Six keystone jacks sit in this removable part of a patch panel, and 120,000 are needed a year. From the frame's rear face (y = 0, front positive), its lower edge (z = 0) and the part's middle, the 1.2 mm steel frame offers a window 106.2 mm wide from z = 4.6 to 33.2. A slot 22.6 mm wide runs from z = 7.5 down to z = 3, then 10.6 mm wide to the edge; the same slot is mirrored about z = 21.8. Behind, from y = -11 to -10.2, stands a steel rear wall with a window 106.5 mm wide from z = 5.8 to 32 and a slot 24.4 mm wide from z = 38 up; its laps leave z = 2 to 41.6 free. Jacks stand at 17.6 mm pitch, z = 18.8, in holes of 14.8 x 19.6 mm with a 1.5 mm edge. A 0.3 mm contact plate, rear face at y = -11, forms part of that edge. It is 105.9 mm wide, from z = 6.1 to 31.7, and needs nubs for its end cheeks to snap over; its earth tongues, at x = -26 and 26, bend over this part and press on the lower and upper edges of the frame's window. Dust flaps turn on 1.8 mm pins at y = 1.5, z = 29.3. A label 101.6 x 4.8 mm with a 0.5 mm film goes above them. Plugs push 50 N and cords pull 30 N. Fingers must release it from the front with under 30 N. Neighbours repeat every 108 mm. Beside the row's two end parts, screws with 6 mm washers stand on the frame, 56.1 mm from the part's middle at z = 18.8.

The part needs springs, bearings and ledges in one piece, so it is moulded in flame-retardant PC-ABS, in two halves with 0.5 degree of draft.

A bezel of 107.6 x 42.4 x 2 mm stops on the frame and takes the push. Against a pull, two U-shaped latches spring 0.7 mm behind the steel. The lower free leg is 1 mm thick and 8.6 mm long, so entry strains it 1.5 x 1 x 0.7 / 8.6² = 1.4%. Each leg runs forward through the slot to a finger pad, and pinching both pads frees the part.

Floor and ceiling end in ledges 1.2 mm thick, which with the plate make the jack's 1.5 mm edge. Grooves open to the front let the mould form them. A notch above each port admits a screwdriver to the jack's latch.

The flap pins snap through 1.6 mm throats into 2 mm bores, and a slit lets the lower jaw give. The two outermost jaws need more room: if the recess below them ended at x = ±52, as it does lower down, they would be one with the bezel's side, and a 1.8 mm pin would be 0.2 mm too thick for their rigid throats. So that recess reaches x = ±53.2 from z = 26.3 to 27.3, and a slot as deep, from x = ±52.7 to ±53.2, runs up from it into the throat. This leaves the bezel's side 0.6 mm thick there. The label lies in a recess with a bridge over each end and two nail notches.

The part in FreeCAD (millimetres):

```python
"""Holder."""

import math
import FreeCAD as App
import Part
from FreeCAD import Vector

PLAY, CUT_PLAY = 0.2, 0.3  # usual, and where bends, welds or paint add their scatter
HEIGHT = 43.6
STEEL = 1.2
FRAME_WINDOW_Z = (4.6, 33.2)
SHOULDER_Z = 3
BACK_Y = -11
BACK_SLOT_Z = 38
PORT_W, PORT_H, PORT_EDGE = 14.8, 19.6, 1.5  # keystone hole, and the edge that the jack's latch grips
PORT_PITCH, PORT_Z = 17.6, 18.8
PORT_XS = [(i - 2.5) * PORT_PITCH for i in range(6)]
INSIDE_W = 5 * PORT_PITCH + PORT_W
PORT_LOW, PORT_TOP = PORT_Z - PORT_H / 2, PORT_Z + PORT_H / 2
TOOL_NOTCH = (3.6, 1.2)  # a screwdriver reaches the jack's latch here
NOSE_H = 16.6  # takes the keystone face, 14.5 x 16, as it swings in
PLATE_T = 0.3
PLATE_W = 105.9
PLATE_Z = (6.1, 31.7)
TONGUE_XS = (-26, 26)
TONGUE_FLARE, FULCRUM_L = 10.5, 3  # the contact plate's earth tongues: their flare, and how far before the plate they bend over this part
CHEEK_W, NUB_W, NUB_Y = 17, 4, (-5.4, -4)  # end cheeks snap over the holder's nubs
DRAFT, THIN = 0.5, 1  # THIN: its usual thin wall
BEZEL_W, BEZEL_H, BEZEL_T = 107.6, 42.4, 2
FACE_Y = STEEL + BEZEL_T
PROUD_Y = 5.5  # the latches' tabs and the shutters' lips end here
SEAT_Y = BACK_Y + PLATE_T
WALL_Y = (-2, -0.9)  # the jack's nose, 9.75 long, stands in this wall
BODY_Z, RECESS_Z = (6.7, 30.9), (6.6, 31.2)
CATCH_Y, CATCH_H = BACK_Y + PORT_EDGE, 1.3  # ledges for the jack's rib and latch
GUIDE_XS, GUIDE_T = (-40, -16, 16, 40), 1.2  # ribs in the frame's window
CHEEK_IN = PLATE_W - 2 * PLATE_T - PLAY
NUB_Z = (PORT_Z - NUB_W / 2, PORT_Z + NUB_W / 2)
LATCH_W, LATCH_END, LATCH_RIB_W, LATCH_RIB_X = 22, -11.6, 1.6, 4.1
LATCH_T = 1
BARB = 0.7
BEND_Y, LEG_Z = (-9.9, -8.8), (5.7, 7.2)  # the U's bend and its fixed leg
TAB_W, PAD_WS, PAD_START = 10, (9.8, 20), 2.5  # finger pads, bottom and top
ROOT_Z, CREST_Z = SHOULDER_Z + CUT_PLAY, SHOULDER_Z - BARB
LATCH_GAP = [(STEEL, LEG_Z[0]), (BEND_Y[1], LEG_Z[0] - 0.15), (BEND_Y[1], ROOT_Z + LATCH_T - 0.1), (-PLAY, CREST_Z + LATCH_T)]
PIVOT_Y = 1.5
PIVOT_Z = 29.3
PIVOT_D = 1.8
THROAT, BEARING_Z = 1.6, 27.3  # the pins snap through a throat into their bearings
END_SLOT_X = (52.7, 53.2)  # parts each outermost lower jaw from the bezel's side
FLAP_W = 15.6
FLAP_T = 1.1
PAD_Y, RECESS_W = WALL_Y[1] + FLAP_T, 5 * PORT_PITCH + FLAP_W + 2 * PLAY
LABEL_W, LABEL_T, LABEL_Z = 102, 0.3, (32.1, 37.1)
COVER_T, TUCK, NAIL_W, NAIL_XS = 0.5, 1.2, 10, (-20, 20)  # the cover's ends tuck under bridges, and a nail lifts it
LABEL_Y = FACE_Y - LABEL_T - COVER_T - 0.1


def block(width, y, z, xs=(0,)):
    """Boxes of one width over the ranges y and z, one at each of xs."""
    return Part.makeCompound([
        Part.makeBox(width, y[1] - y[0], z[1] - z[0], Vector(x - width / 2, y[0], z[0])) for x in xs
    ])


def drafted(width, y, z, xs=(0,), way=1):
    """Like block, but narrowing toward the rear, or with way -1 toward the front, as a mould wants."""
    low, high = sorted(z)
    inset = (y[1] - y[0]) * math.tan(math.radians(DRAFT))
    rear, front = (inset, 0) if way > 0 else (0, inset)
    return Part.makeCompound([
        Part.makeWedge(
            x - width / 2 + rear, y[0], low + rear, low + front, x - width / 2 + front,
            x + width / 2 - rear, y[1], high - rear, high - front, x + width / 2 - front,
        )
        for x in xs
    ])


def upper(shape):
    """The top latch's counterpart of a shape at the bottom one."""
    return shape.mirror(Vector(0, 0, HEIGHT / 2), Vector(0, 0, 1))


def prism(width, profile, xs=(0,), way=0):
    """Bars with this profile of (y, z) or (y, z, radius), one at each of xs; way drafts their flanks."""
    ys = [corner[0] for corner in profile]
    points = [Vector(-width / 2, corner[0], corner[1]) for corner in profile]
    bar = Part.Face(Part.makePolygon(points + points[:1])).extrude(Vector(width, 0, 0))
    for y, z, r in (c for c in profile if len(c) == 3):
        middle = Vector(0, y, z)
        edge = min(bar.Edges, key=lambda e: e.CenterOfMass.distanceToPoint(middle))
        bar = bar.makeFillet(r, [edge])
    if way:
        bar = bar.common(drafted(width, (min(ys), max(ys)), (-HEIGHT, HEIGHT), way=way))
    return Part.makeCompound([bar.translated(Vector(x, 0, 0)) for x in xs])


def latch(pad_w):
    """A U-spring from the bezel to the rear and back; the shoulders of its free leg catch, and its tab frees them"""
    spring = prism(LATCH_W, [(STEEL, LEG_Z[1]), (BEND_Y[0], LEG_Z[1] - 0.1), (BEND_Y[0], ROOT_Z, 0.5), (-PLAY, CREST_Z), *LATCH_GAP[::-1]], way=1)
    tab = prism(TAB_W, [(-PLAY, CREST_Z), (PROUD_Y, CREST_Z), (PROUD_Y, CREST_Z + LATCH_T - 0.05), LATCH_GAP[-1]], way=-1)
    return spring.fuse(tab).fuse(block(pad_w, (PAD_START, PROUD_Y), (CREST_Z - LATCH_T, CREST_Z)))


def end_notches():
    """They let the mould reach the front of each nub, and clear the washers on the frame beside the row's ends"""
    ends, z = (-BEZEL_W / 2, BEZEL_W / 2), (NUB_Z[0] - 0.4, NUB_Z[1] + 0.4)
    return drafted(BEZEL_W - CHEEK_IN + 0.2, (NUB_Y[1], FACE_Y), z, ends).fuse(drafted(BEZEL_W - INSIDE_W + 1, (WALL_Y[1], FACE_Y), z, ends))


def port_cuts():
    """All that opens to the front: the shutters' recess, the keystone openings, and grooves that end at each jack's ledges"""
    levels = [(CATCH_Y, PORT_LOW - CATCH_H, PORT_LOW + 0.3), (CATCH_Y, PORT_TOP - 0.3, PORT_TOP + CATCH_H), (WALL_Y[0], PORT_LOW, PORT_LOW + NOSE_H),
              (WALL_Y[1], BEARING_Z - 1, PIVOT_Z), (PAD_Y, PIVOT_Z, RECESS_Z[1])]
    return [drafted(RECESS_W, (WALL_Y[1], FACE_Y), (RECESS_Z[0], BEARING_Z)), *(drafted(PORT_W, (y, FACE_Y), z, PORT_XS) for y, *z in levels)]


def bearings():
    """A bore between two jaws, whose slit lets the lower one spring"""
    width = PLATE_W + 0.2
    bore = Part.makeCylinder((PIVOT_D + PLAY) / 2, width)
    # turned so that the seam lies in the throat
    bore.Placement = App.Placement(Vector(-width / 2, PIVOT_Y, PIVOT_Z), App.Rotation(Vector(1, 1, 1), 120))
    throat = block(width, (PIVOT_Y, FACE_Y), (PIVOT_Z - THROAT / 2, PIVOT_Z + THROAT / 2))
    slit = block(width, (WALL_Y[1], PIVOT_Y), (PIVOT_Z - THIN / 2, PIVOT_Z + THIN / 2))
    return bore.fuse(throat).fuse(slit)


def end_slots():
    """Room below and beside the two outermost lower jaws, so that they spring like the others"""
    inner, outer = END_SLOT_X
    y, low, middle = (WALL_Y[1], FACE_Y), BEARING_Z - 1, (inner + outer) / 2
    return [drafted(2 * outer, y, (low, BEARING_Z)), drafted(outer - inner, y, (low, PIVOT_Z), (-middle, middle))]


def bridge_windows():
    """They let the mould reach under the label's bridges"""
    return block(TUCK, (STEEL, FACE_Y), LABEL_Z, ((TUCK - LABEL_W) / 2, (LABEL_W - TUCK) / 2))


# bezel
holder = Part.makeBox(BEZEL_W, BEZEL_T, BEZEL_H, Vector(-BEZEL_W / 2, STEEL, (HEIGHT - BEZEL_H) / 2))
holder = holder.makeFillet(1, [e for e in holder.Edges if abs(e.tangentAt(e.FirstParameter).y) > 0.9])
holder = holder.fuse(drafted(PLATE_W, (WALL_Y[0], STEEL), (RECESS_Z[0] - THIN, RECESS_Z[1] + THIN)))
for z in (BODY_Z[0], PORT_LOW), (PORT_TOP, BODY_Z[1]):  # floor and ceiling
    holder = holder.fuse(drafted(PLATE_W - PLAY, (SEAT_Y, WALL_Y[0]), z))
holder = holder.cut(block(RECESS_W, (STEEL + THIN, FACE_Y), (0, PORT_LOW)))  # finger room under the plugs

# Latches, to be pinched together from the front; the top one's bend shows in the rear wall as a ribbed bar
notch = block(LATCH_W + 2 * PLAY, (STEEL, FACE_Y), (0, LEG_Z[0]))
holder = holder.cut(notch).cut(upper(notch))
holder = holder.fuse(latch(PAD_WS[0])).fuse(upper(latch(PAD_WS[1])))
under = HEIGHT - BACK_SLOT_Z - CUT_PLAY
bar = [(BEND_Y[1] - 0.5, under), (LATCH_END, under, 0.6), (LATCH_END, ROOT_Z + 0.1, 1.2), (BEND_Y[1] - 0.5, ROOT_Z)]
holder = holder.fuse(upper(prism(LATCH_W - 0.3, bar)))
rib = [(-4, ROOT_Z - 0.55), (-4, ROOT_Z), (LATCH_END, ROOT_Z + LATCH_T), (LATCH_END, ROOT_Z - 0.45, 0.5)]
holder = holder.fuse(upper(prism(LATCH_RIB_W, rib, (-LATCH_RIB_X, LATCH_RIB_X), way=1)))
holder = holder.cut(block(TOOL_NOTCH[0], (SEAT_Y, CATCH_Y), (PORT_Z, PORT_TOP + TOOL_NOTCH[1]), PORT_XS))
for opening in [*port_cuts(), bearings(), *end_slots()]:
    holder = holder.cut(opening)

# Label recess, with nail notches and a bridge over each end
holder = holder.cut(block(LABEL_W, (LABEL_Y, FACE_Y), LABEL_Z))
holder = holder.cut(block(NAIL_W, (LABEL_Y, FACE_Y), (LABEL_Z[1], LABEL_Z[1] + 3), NAIL_XS))
holder = holder.fuse(block(2 * TUCK, (FACE_Y, FACE_Y + THIN), (LABEL_Z[0] - 0.5, LABEL_Z[1] + 0.5), (-LABEL_W / 2, LABEL_W / 2)))
holder = holder.cut(bridge_windows())

# End posts with nubs for the jack plate
post = (PORT_Z - CHEEK_W / 2, PORT_Z + CHEEK_W / 2)
ramp = (CHEEK_IN - 0.1, NUB_Y[0]), (PLATE_W + 0.1, NUB_Y[1] - 0.4), (PLATE_W + 0.1, NUB_Y[1]), (CHEEK_IN - 0.1, NUB_Y[1])
for side in -1, 1:
    holder = holder.fuse(drafted((CHEEK_IN - INSIDE_W) / 2, (NUB_Y[0], WALL_Y[0]), post, [side * (CHEEK_IN + INSIDE_W) / 4]))
    corners = [Vector(side * w / 2, y, NUB_Z[0] + 0.1) for w, y in ramp]
    nub = Part.Face(Part.makePolygon(corners + corners[:1])).extrude(Vector(0, 0, NUB_W - 0.2))
    holder = holder.fuse(nub)
holder = holder.cut(end_notches())

# Below and above: ribs that guide it in the frame, and wedges over which the earth tongues bend
for out, window, recess, body, plate in zip((-1, 1), FRAME_WINDOW_Z, RECESS_Z, BODY_Z, PLATE_Z):
    holder = holder.fuse(drafted(GUIDE_T, (WALL_Y[0] + 0.5, STEEL), (recess + out * THIN / 2, window - out * CUT_PLAY / 2), GUIDE_XS))
    start, end, crest = [(SEAT_Y + run, plate + out * (run * math.tan(math.radians(TONGUE_FLARE)) - PLATE_T)) for run in (1, FULCRUM_L, FULCRUM_L + 0.3)]
    wedge = [(start[0], body - out * 0.3), start, end, (WALL_Y[0], crest[1]), (WALL_Y[0], body - out * 0.3)]
    holder = holder.fuse(prism(GUIDE_T, wedge, TONGUE_XS, way=1))

result = holder.removeSplitter()
Part.show(result)
```
